Please design the gear at each end of a pool robot's front brush. The right one takes torque from the right wheel; the left one hands it on to the left wheel. Both are the same part.

Datum: the end face of the brush core, on its axis, outward positive, in mm. The core is a tube with a central hub 8.6 across, pilot-drilled for a 4.2 screw, and four spokes 2.2 thick; the quadrants are free out to a radius of 16. A fixed bush with a 20.4 bore spans 0.5 to 8. The wheel's internal ring gear spans 9 to 25: 52 teeth, module 2, 20°, with tooth spaces at the pitch circle 3.69 wide by the web and, with their draft, 4.03 at the open end. Its axis is 35 away. The wheel's web begins at 25.

Worst steady torque is 1.8 N m, reversing, in sandy water without grease. 60,000 a year.

The centre distance fixes the tooth count: 52 − 2 × 35 / 2 = 17. Acetal runs wet without grease, and one moulding combines gear, journal and coupling.

At 1.8 N m the teeth carry 1.8 / 0.017 = 106 N. Over 12 mm of contact that is about 13 MPa at their roots. The teeth are 3.39 mm thick at the pitch circle at their inner end, and their draft thins them outward just as the ring's spaces narrow. That leaves 0.65 mm of backlash for sand all along the contact: 0.3 mm by design and 0.35 mm from the two drafts. Their roots are round.

The journal tapers from 20 to 19.8 mm in the bush's 20.4 mm bore, again with room for grit. Beyond it, four dogs reach 8 mm into the core between its spokes. They bear on about 25 mm² each, so 1.8 N m at a radius of 8.2 mm gives roughly 2 MPa. The screw then only holds the gear in place.

The body is hollowed from its outer face, to keep the walls even and to sink the screw's head clear of the wheel.

The part in build123d (millimetres):

```python
"""Brush gear. Its z points outward; the end face of the brush core, the brief's datum, lies at z = -14."""

import math
from build123d import *

WALL = 2.5
DRAFT = 0.6
CLEAR = {4.2: 4.8, 3.5: 4.1, 2.9: 3.4}
TRACK_X = 165
HUB_FOOT = -5.5
JOURNAL_D = 20
MODULE = 2
BRUSH_TEETH = 17
BACKLASH = 0.3
DEDENDUM, THICKER = 2.1, 0.4  # the small gears have shallow round roots, and take thickness from the ring's teeth
ROLLER_LENGTH = 302
SPOKE = 2.2
SUB = Mode.SUBTRACT


def polar(r, degrees, about=(0, 0)):
    return about[0] + r * math.cos(math.radians(degrees)), about[1] + r * math.sin(math.radians(degrees))


def lean(height, draft=DRAFT):
    return abs(height) * math.tan(math.radians(draft))


def strokes(points, z=0):
    """The lines (two points) and arcs (three) round corners (x, y), or (x, y, radius) where they are rounded."""
    at, corners, out = [Vector(p[0], p[1], z) for p in points], [], []
    for k, p in enumerate(points):
        a, b = (at[k - 1] - at[k]).normalized(), (at[(k + 1) % len(at)] - at[k]).normalized()
        if len(p) > 2 and p[2] > 0:
            half = math.radians(a.get_angle(b)) / 2
            reach = p[2] / math.tan(half)
            corners.append((at[k] + a * reach, at[k] + (a + b).normalized() * (p[2] / math.sin(half) - p[2]), at[k] + b * reach))
        else:
            corners.append((at[k],))
    for corner, after in zip(corners, corners[1:] + corners[:1]):
        out += [corner] * (len(corner) > 1) + [(corner[-1], after[0])] * ((corner[-1] - after[0]).length > 1e-6)
    return out


def edge(stroke):
    return Edge.make_line(*stroke) if len(stroke) == 2 else Edge.make_three_point_arc(*stroke)


def outline(points, z=0):
    return Wire([edge(s) for s in strokes(points, z)])


def ruled(levels):
    """A solid through outlines, given as strokes at several heights, with flat and conical sides wherever they can be."""
    faces = [Face(Wire([edge(s) for s in level])) for level in (levels[0], levels[-1])]
    for lower, upper in zip(levels, levels[1:]):
        for a, b in zip(lower, upper):
            e, f, way = edge(a), edge(b), (a[1] - a[0]).cross(a[-1] - a[1])
            if len(a) == 2 and (a[1] - a[0]).normalized().cross((b[1] - b[0]).normalized()).length < 1e-8:
                faces.append(Face(Wire.make_polygon([*a, *b[::-1]])))
            elif len(a) == 3 and (f.arc_center - e.arc_center).cross(way.normalized()).length + abs(e.length / e.radius - f.length / f.radius) < 1e-6:
                faces.append(Face.revolve(Edge.make_line(a[0], b[0]), math.degrees(e.length / e.radius), Axis(e.arc_center, way.normalized())))
            else:
                faces.append(Face.make_surface_from_curves(e, f))
    return Solid(Shell(faces))


def inset(points, by):
    """The same corners, moved inward."""
    hand = math.copysign(1, sum(a[0] * b[1] - a[1] * b[0] for a, b in zip(points, points[1:] + points[:1])))
    out = []
    for a, p, b in zip(points[-1:] + points[:-1], points, points[1:] + points[:1]):
        u, v = (Vector(p[:2]) - Vector(a[:2])).normalized(), (Vector(b[:2]) - Vector(p[:2])).normalized()
        way = (u + v) * (hand * by / (1 + u.dot(v)))
        radius = [max(p[2] - by * math.copysign(1, hand * u.cross(v).Z), 0.2)] if len(p) > 2 and p[2] else []
        out.append((p[0] - way.Y, p[1] + way.X, *radius))
    return out


def frame(x0, x1, y0, y1, r=0):
    return [(x0, y0, r), (x1, y0, r), (x1, y1, r), (x0, y1, r)]


class Pad(BasePartObject):
    """An outline extruded from z0 to z1, leaning in by the draft on its way."""

    def __init__(self, points, z0, z1, draft=DRAFT, mode=Mode.ADD):
        top = inset(points, lean(z1 - z0, draft))
        super().__init__(ruled([strokes(points, z0), strokes(top, z1)]) if draft else Solid.extrude(Face(outline(points, z0)), (0, 0, z1 - z0)), mode=mode)


class Turned(BasePartObject):
    """A profile of (r, z) revolved about z."""

    def __init__(self, profile, mode=Mode.ADD):
        super().__init__(Solid.revolve(Face(Plane.XZ * outline(profile)), 360, Axis.Z), mode=mode)


class Post(Turned):
    """A round boss, pin or hole of diameter d at z0, which narrows by the draft toward z1."""

    def __init__(self, d, z0, z1, draft=DRAFT, mode=Mode.ADD):
        super().__init__([(0, z0), (d / 2, z0), (d / 2 - lean(z1 - z0, draft), z1), (0, z1)], mode)


def gear_strokes(teeth, root, tip, thick, z=0, back=0.0):
    """Involute teeth of 20 degrees, thick at the pitch circle, the first on +x; back is taken off all round. Below the base circle the root is one arc."""
    pitch = MODULE * teeth / 2
    base = pitch * math.cos(math.radians(20))
    roll = lambda r: math.tan(a := math.acos(min(base / r, 1))) - a
    half = lambda r: math.degrees((thick - 2 * back) / (2 * pitch) + roll(pitch) - roll(r))
    at = lambda r, a: Vector(*polar(r, a), z)
    root, tip, step, out = root - back, tip - back, 360 / teeth, []
    radii = [max(root, base), (max(root, base) + tip) / 2, tip]
    for a in (k * step for k in range(teeth)):
        rise, fall = [at(r, a - half(r)) for r in radii], [at(r, a + half(r)) for r in radii[::-1]]
        out += [rise, (rise[-1], fall[0]), fall, (fall[-1], *[at(root, a + step / 2)] * (root < base), at(radii[0], a + step - half(radii[0])))]
    return out


def spur(teeth, z0, z1):
    r = MODULE * teeth / 2
    return ruled([gear_strokes(teeth, r - DEDENDUM, r + MODULE, (math.pi * MODULE - BACKLASH) / 2 + THICKER, z, lean(z - z0)) for z in (z0, z1)])


ROLLER_END = ROLLER_LENGTH / 2 - TRACK_X


def journal():
    """The gear's stub, which runs in the bush, with four dogs that enter the brush core."""
    r, gap = JOURNAL_D / 2, SPOKE / 2 + 0.1
    with BuildPart() as stub:
        Turned([(6.6, ROLLER_END), (r - 0.2, ROLLER_END), (r - 0.3, ROLLER_END - 7.5), (r - 0.8, ROLLER_END - 8), (6.7, ROLLER_END - 8)])
        with PolarLocations(0, 4):
            Pad(frame(0, 12, -gap, gap), ROLLER_END, ROLLER_END - 9, -DRAFT, SUB)
        Turned([(CLEAR[4.2] / 2, ROLLER_END), (r - 0.1, ROLLER_END), (r, HUB_FOOT), (r, HUB_FOOT + WALL), (r - 2.6, HUB_FOOT + WALL), (r - 2.7, ROLLER_END + 3), (CLEAR[4.2] / 2, ROLLER_END + 3)])
    return stub.part


with BuildPart() as gear:
    add(spur(BRUSH_TEETH, HUB_FOOT, 7))
    Post(24, HUB_FOOT + WALL, 8, -1.5, SUB)
    Post(JOURNAL_D - 2, HUB_FOOT, 0, 0, SUB)
    add(journal())

result = gear.part
```
